A 24.5 kg spraying drone lands on two runners, often on rough field edges and sometimes on one end first. Each runner is held by two legs, splayed 21° outward and 92 mm to either side of its middle, whose feet straddle a 12 mm round and take an M3 bolt straight across it. Three foam sleeves, 100 mm long with an 11 mm bore, are pushed over the runner at its middle and 157 mm to each side, and they touch the ground. The runner must survive the full weight, 240 N, on one end sleeve and must not dig in when the aircraft slides. Annual quantity is 300.

With the whole weight at the outer edge of one end sleeve, the runner bends at the leg by 240 N × 115 mm = 27.6 N m. A 12 mm tube with a 2 mm wall has a section modulus of 136 mm³, so it sees about 203 MPa before the effect of the bolt hole, against a yield of 276 MPa for 6061-T6. The legs' feet set the diameter; the wall is what I could choose.

The 3.2 mm bolt holes go through the sides, away from the top and bottom, where bending stresses the tube most.

The middle is straight for 416 mm, just enough for the outer sleeves, which end 207 mm out. Each end then bends up by 26° on a 50 mm radius and runs on for 78 mm. On the splayed legs the tips stand about 37 mm above the straight part and ride over clods. One tube with two equal bends needs no welding.

The part in CadQuery (millimetres):

```python
"""Skid."""

import math

import cadquery as cq

LEG_U = 92
LEG_BOLT_HOLE = 3.2
SKID_D, SKID_WALL, SKID_HALF, SKID_BEND, SKID_RISE, SKID_TIP = 12, 2, 208, 50, 26, 78

rise = math.radians(SKID_RISE)
bend_x = SKID_HALF + SKID_BEND * math.sin(rise)
bend_z = SKID_BEND * (1 - math.cos(rise))
tip_x = bend_x + SKID_TIP * math.cos(rise)
tip_z = bend_z + SKID_TIP * math.sin(rise)

path = (
    cq.Workplane("XZ")
    .moveTo(-tip_x, tip_z)
    .lineTo(-bend_x, bend_z)
    .tangentArcPoint((-SKID_HALF, 0), relative=False)
    .lineTo(SKID_HALF, 0)
    .tangentArcPoint((bend_x, bend_z), relative=False)
    .lineTo(tip_x, tip_z)
)

tube_end = cq.Plane(
    origin=(-tip_x, 0, tip_z),
    xDir=(0, 1, 0),
    normal=(math.cos(rise), 0, -math.sin(rise)),
)
skid = (
    cq.Workplane(tube_end)
    .circle(SKID_D / 2)
    .circle(SKID_D / 2 - SKID_WALL)
    .sweep(path)
)

bolt_holes = (
    cq.Workplane("XZ")
    .pushPoints([(LEG_U, 0), (-LEG_U, 0)])
    .circle(LEG_BOLT_HOLE / 2)
    .extrude(SKID_D, both=True)
)

result = skid.cut(bolt_holes)
```
